In the throat of a round horn tweeter stands a plug that shapes the air passage. This is its visible upper part. Heights are from the diaphragm's upper face.

- It sits on a 24 mm disc whose top is 1.5 mm up. A register of 19.8 mm diameter rises from there to 3 mm, and the part is glued on it.
- A boss, 9.2 mm across at its top, stands in the middle of the disc up to 7 mm and needs room.
- The horn's wall around it has a radius of 14 mm at 5.4 mm up, 17 mm at 18.9 mm, and 26.3 mm at its mouth, 32.4 mm up. The passage should widen steadily, by a like factor over equal lengths.
- The grille is 36 mm up.

It carries no load beyond handling, and customers see it through the grille. Black, 20,000 a year.

Half an ellipsoid, 24 mm across, with its tip at 32.95 mm, meets the request for a steady passage. The open area is 176 mm² at 5.4 mm up, 603 mm² at 18.9 mm and about 2,150 mm² at the mouth: a factor of 3.4, then 3.6. The tip stays 3 mm behind the grille.

The sides start flush with the 24 mm disc, so the air meets no step.

It is a hollow shell, because a solid one would sink as it cools. The wall is 2 mm at rim and tip and only slightly thinner between. The hollow clears the boss and slips over the 19.8 mm register with under 0.1 mm a side, which centres it for gluing.

PC-ABS is moulded in a textured cavity for a dull black surface. The shape narrows all the way to the tip, so it leaves the mould without slides. Parting line and gate are at the rim, deep in the throat, where nobody sees them.

CAD program (OpenSCAD, mm):

```openscad
// Bullet. Half an ellipsoid, glued on the register of its base.

$fn = 96;

WALL = 2;
BACK_T = 9;
MAGNET_H = 15;
PLATE_T = 5.5;
PLATE_Z = BACK_T + MAGNET_H;
SEAT_Z = PLATE_Z + PLATE_T;
FOIL = 0.05;
CARRIER_T = 2.5;
FOIL_Z = SEAT_Z + CARRIER_T;
CLAMP_Z = FOIL_Z + FOIL;
BULLET_D = 24;
BULLET_TIP_Z = 65;
RIM_H = 1.5;
BULLET_H = BULLET_TIP_Z - CLAMP_Z;

module ellipse(rx, ry) {
    scale([rx, ry]) circle(r = 1, $fn = 192);
}

module profile() {
    difference() {
        intersection() {
            translate([0, RIM_H]) square([BULLET_D, BULLET_H]);
            ellipse(BULLET_D / 2, BULLET_H);
        }
        ellipse(BULLET_D / 2 - WALL, BULLET_H - WALL);
    }
}

module bullet() {
    rotate_extrude() profile();
}

bullet();
```
